Inside a dry hull of 102 mm bore, this part closes the front end of an electronics tray and carries a tilting camera. From the hull's axis (x across, y up), four M3 rods pass on the diagonals at 45.5 mm radius, two tray tabs, 14 mm wide and 3 thick, arrive at x = ±36, y = 0, the camera's bracket has M3 screws at x = -9, y = ±11.5 that reach 6 mm in, and a compass board, which metal nearby could disturb, takes small tapping screws at x = ±11, y = 43.5. Camera leads have to pass above the tray, and the tilt servo can push back with 0.18 N m about a cross axis; 40 a year.

The compass settles the material: acetal is not magnetic, insulates, and still takes a machine thread. A 6 mm sheet is routed to a 101 mm disc, which slides into the bore with 0.5 mm all round.

Six millimetres is also the reach of the bracket's screws, so their M3 threads use the full thickness. The servo's 0.18 N m over screws 23 mm apart is 0.18/0.023 = 8 N on each, which acetal threads hold easily.

Slots of 16.4 x 3.3 mm take the tray's tabs with play, so the rods clamp the stack without forcing it. The rods pass through 3.4 mm holes with 3.3 mm of rim outside them. A window, 54 mm wide at its base, lets the leads through above the tray. It narrows toward the top and leaves solid material for the compass's two 1.7 mm pilot holes. The same window is cut below.

The part in CadQuery (millimetres):

```python
"""Bulkhead."""

import cadquery as cq

ROD_R = 45.5
BULKHEAD_D = 101
BULKHEAD_T = 6
BULKHEAD_WINDOW = [(-27, 17, 4), (27, 17, 4), (24, 33, 8), (0, 44, 20), (-24, 33, 8)]
TRAY_T = 3
TAB_X = 36
TRAY_TAB_W = 14
COMPASS_Z = 43.5
COMPASS_HOLES = (-11, 11)
BRACKET_SCREWS = [(-9, z) for z in (-11.5, 11.5)]
CLEAR = {2: 2.4, 2.5: 2.9, 3: 3.4, 4: 4.5, 5: 5.5, 6: 6.6, 8: 9}


def outline(corners, height):
    """A prism through corners (x, y, radius)."""
    prism = cq.Workplane("XY").polyline([(x, y) for x, y, r in corners]).close().extrude(height)
    for x, y, r in corners:
        prism = prism.edges(cq.selectors.NearestToPointSelector((x, y, height / 2))).fillet(r)
    return prism


def tray_disc():
    """What both ends of the tray have: slots for its tabs, and holes for the rods."""
    return (
        cq.Workplane("XY")
        .circle(BULKHEAD_D / 2)
        .pushPoints([(-TAB_X, 0), (TAB_X, 0)])
        .slot2D(TRAY_TAB_W + 2.4, TRAY_T + 0.3)
        .extrude(BULKHEAD_T)
        .faces(">Z")
        .workplane(origin=(0, 0, BULKHEAD_T))
        .polarArray(ROD_R, 45, 360, 4)
        .hole(CLEAR[3])
    )


COMPASS_PILOTS = [(x, COMPASS_Z) for x in COMPASS_HOLES]
SMALL_PILOT = 1.7

window = outline(BULKHEAD_WINDOW, BULKHEAD_T)

result = (
    tray_disc()
    .cut(window)
    .cut(window.mirror("XZ"))
    .faces(">Z")
    .workplane(origin=(0, 0, BULKHEAD_T))
    .pushPoints(BRACKET_SCREWS)
    .hole(3)  # tapped M3
    .faces(">Z")
    .workplane(origin=(0, 0, BULKHEAD_T))
    .pushPoints(COMPASS_PILOTS)
    .hole(SMALL_PILOT)
)
```
